Two of these tie the upright nose plates of a small drone together and hold them down on its flat frame.

- The plates' inside faces are 20.1 mm apart, set by the camera between them.
- Each plate is 2 mm thick and takes one M2 x 5 screw into each end of the spacer, 2.5 mm above the frame's top face.
- One M2 x 7 screw comes up through the 3 mm frame, midway between the plates.
- The two spacers stand 8 mm apart, centre to centre.
- Worst load, from a knock under the nose: one plate pulls its end of the front spacer up with 180 N, while the middle screw holds and the far end bears on the frame.
- Screws are tightened to 0.2 N·m and undone for service.
- 6,000 a year.

The side screws lie 2.5 mm above the frame, so a 5 mm square bar resting on it puts them on its centreline. The flat underside also keeps the bar from turning as the screws are tightened. I saw it from drawn 6061-T6 bar, face it to 20.1 mm and anodise it.

The knock bends it about the middle screw: 180 N x 10 mm = 1,800 N·mm. The cross hole leaves 3 mm of width there, so the modulus is 3 x 5²/6 = 12.5 mm³ and the stress 144 MPa, about half the alloy's yield.

The end threads are 4.8 mm deep for 3 mm of screw. Their drilled holes stop about 2.5 mm short of the cross thread. That one runs right through, so either face can lie down.

CAD program (CadQuery, mm):

```python
"""Cross spacer. Tapped at both ends for the nose plates, and across its middle for the frame.
Drawn standing on one end: z runs from plate to plate, y points up from the frame, whose top face is at y = -2.5."""

import cadquery as cq

M2 = 2
CAMERA_W = 20.1
SPACER_W = 5
THREAD_DEEP = 4.8
TAP_DRILL = 1.6
DRILL_DEEP = 6


def tapped_ends(length):
    """The M2 holes in both ends of a bar."""
    hole = (
        cq.Workplane("XZ")
        .polyline([
            (0, 0),
            (M2 / 2, 0),
            (M2 / 2, THREAD_DEEP),
            (TAP_DRILL / 2, THREAD_DEEP),
            (TAP_DRILL / 2, DRILL_DEEP),
            (0, DRILL_DEEP + 0.3 * TAP_DRILL),  # the drill's point
        ])
        .close()
        .revolve(360, (0, 0, 0), (0, 1, 0))
    )
    return hole.union(hole.mirror("XY").translate((0, 0, length)))


ends = tapped_ends(CAMERA_W)
bar = (
    cq.Workplane("XY")
    .box(SPACER_W, SPACER_W, CAMERA_W, centered=(True, True, False))
    .cut(ends)
    .faces("<Y")
    .workplane(origin=(0, 0, CAMERA_W / 2))
    .hole(M2)
)

result = bar
```
